Between a backpack frame and the wearer's back we need a panel that carries a soft cushion. It's one per suit, 200 a year.

Datum: the frame's middle line, at the height of the backpack's seam; y up. The frame has M4 threads at (±40, 97) and (±30, 4), all ending in one flat plane for the panel. The cushion is 12 thick and held by four 40 × 20 patches of hook-and-loop, upright or lying, centred at (±35, 120) and (±35, −14).

Two clamp bars lie in the same layer, from x = 80 outward on each side, between y = −41 and 17. Elsewhere the panel may reach 90 to each side, and from y = −120 to 150.

When the wearer stoops, up to the suit's whole weight, 80 N, rests on it. The back gets hot and wet, and the cushion comes off for washing.

The load is small and spread out: 80 N over about 250 cm² of panel is 3 kPa. A flat sheet is enough, and the cushion does the fitting to the back. ABS, 3 mm thick, is cut to its final outline on a CNC router, not by laser, which would melt its edges and give off poisonous fumes. The sheet doesn't mind sweat and needs no mould.

The panel is 250 mm high. It is 126 wide at the foot, 156 at the seam and 164 at the top. At the seam it keeps at least 1.5 mm clear of the clamp bars. The corners are rounded to 20 and 25 mm, so nothing digs in.

Eight upright slots, 70 × 24, let air and damp through. They stand in two rows with webs of 6 to 8 mm. The solid bands above and between the rows take the four screws and the hook-and-loop patches, which need an unbroken surface to stick to.

CAD program (CadQuery, mm):

```python
"""Back rest."""

import cadquery as cq

SIDES = (-1, 1)
CLEAR = {2.5: 2.9, 3: 3.4, 4: 4.5, 5: 5.5}
FRAME_LEGS = ((30, -26), (87, -41))
BACK_REST = 3
BACK_REST_SIZE = (156, 250)
BACK_REST_AT = 15
REST_VENT = (70, 24)
REST_VENTS = ((16, 50), (48, 50), (16, -62), (46, -62))
REST_SCREWS = [(x * s, y) for x, y in ((40, 97), (FRAME_LEGS[0][0], 4)) for s in SIDES]


def back_rest_blank(hole):
    width, height = BACK_REST_SIZE
    top, low = BACK_REST_AT + height / 2, BACK_REST_AT - height / 2
    half = [(width / 2 - 15, low), (width / 2, 0), (width / 2 + 4, top)]
    return (
        cq.Workplane("XY")
        .polyline(half + [(-x, y) for x, y in reversed(half)])
        .close()
        .extrude(BACK_REST)
        .edges(cq.selectors.BoxSelector((-width, -1, -1), (width, 1, BACK_REST + 1)))
        .fillet(200)
        .edges("|Z and <Y")
        .fillet(25)
        .edges("|Z and >Y")
        .fillet(20)
        .cut(cq.Workplane("XY").pushPoints(REST_SCREWS).circle(hole / 2).extrude(BACK_REST))
    )


vents = (
    cq.Workplane("XY")
    .pushPoints([(s * x, y) for x, y in REST_VENTS for s in SIDES])
    .slot2D(*REST_VENT, angle=90)
    .extrude(BACK_REST)
)

result = back_rest_blank(CLEAR[4]).cut(vents)
```
